Damp fertiliser forms bridges in the neck of a drone's hopper. A slow stirrer has to break them just above the outlets. Heights are from the deck that holds the outlets.

- The neck is 151 mm across inside. A fixed tower, 46 mm across and 63 mm high, stands in its middle. On its top, 14 mm from the axis, the heads of the drive's two M3 screws stand 3 mm high.
- The drive shaft comes out of the tower's top. Its shoulder is at 69 mm. Above that it has an M8 thread with two flats 6.5 mm apart, and a locknut.
- The outlets lie between radii of 34 and 72 mm.
- 60 rpm; 1 N m lasting, 3 N m when it jams.
- Granules must not get trapped and crushed against the walls.
- Wet fertiliser, abrasion, 30,000 a year.

The drive is on top of the tower, but the work is down at the deck. So the part is a bridge: a strip across the shaft with two arms hanging down beside the tower.

I blank it from 2 mm stainless 304, which stands wet fertiliser, and bend both arms down. The strip is 20 mm wide and 112 mm across. The arms run at about 55 mm radius, over the outlets, with 31 mm to the tower and over 18 mm to the neck, so granules can escape. They end 9 mm above the deck.

The strip passes 6 mm over the tower, but only 3 mm over screw heads that stand up from it. Fertiliser granules are commonly 2 to 4 mm, so they can be crushed there. I therefore ask the tower's designer for countersunk screws M3 x 8 in place of these two, in 90 degree countersinks 6.8 mm wide. With holes of 3.4 mm, these go 1.7 mm deep into the tower's top, which is 2.5 mm thick. The heads then lie flush, and the strip passes 69 - 63 = 6 mm over them, as over the tower. Only the drive's collar round the shaft, 12 mm across, still stands 2.5 mm high, which leaves 6 - 2.5 = 3.5 mm. The strip is 20 mm wide and always covers this collar, so no edge of it sweeps granules in there. The stirrer itself needs no change for this.

A lump can jam one arm alone, and 3 N m then puts 55 N on it. At the arm's end, 60 mm down, this twists the top strip with 3.3 N m, or about 130 MPa of shear. 304 starts to yield at about 120 MPa, but only at its surface: the whole section gives way at about 4.5 N m, so the strip holds.

The hole has flats 6.7 mm apart that take the drive from the shaft, so the locknut only clamps. The bends have a 2 mm inner radius, equal to the sheet.

The part in CadQuery (millimetres):

```python
"""Stirrer. z = 0 is the underside of the top strip, on the shaft's shoulder, 69 mm above the deck; the arms hang down to z = -60."""

import cadquery as cq

STIRRER_SPAN = 112
STIRRER_WIDTH = 20
STIRRER_DROP = 62
STIRRER_T = 2


def flatted(d, across, z0, z1):
    """A shaft end or a hole with two flats."""
    flats = cq.Workplane("XY", origin=(0, 0, z0)).box(2 * d, across, z1 - z0, centered=(True, True, False))
    return cq.Workplane("XY", origin=(0, 0, z0)).circle(d / 2).extrude(z1 - z0).intersect(flats)


t = STIRRER_T
inside = (
    cq.Workplane("XY", origin=(0, 0, t - STIRRER_DROP))
    .box(STIRRER_WIDTH, STIRRER_SPAN - 2 * t, STIRRER_DROP - t, centered=(True, True, False))
    .edges("|X and >Z")
    .fillet(t)
)
stirrer = (
    cq.Workplane("XY", origin=(0, 0, t - STIRRER_DROP))
    .box(STIRRER_WIDTH, STIRRER_SPAN, STIRRER_DROP, centered=(True, True, False))
    .edges("|X and >Z")
    .fillet(2 * t)
    .cut(inside)
    .cut(flatted(8.2, 6.7, 0, t))
)

result = stirrer
```
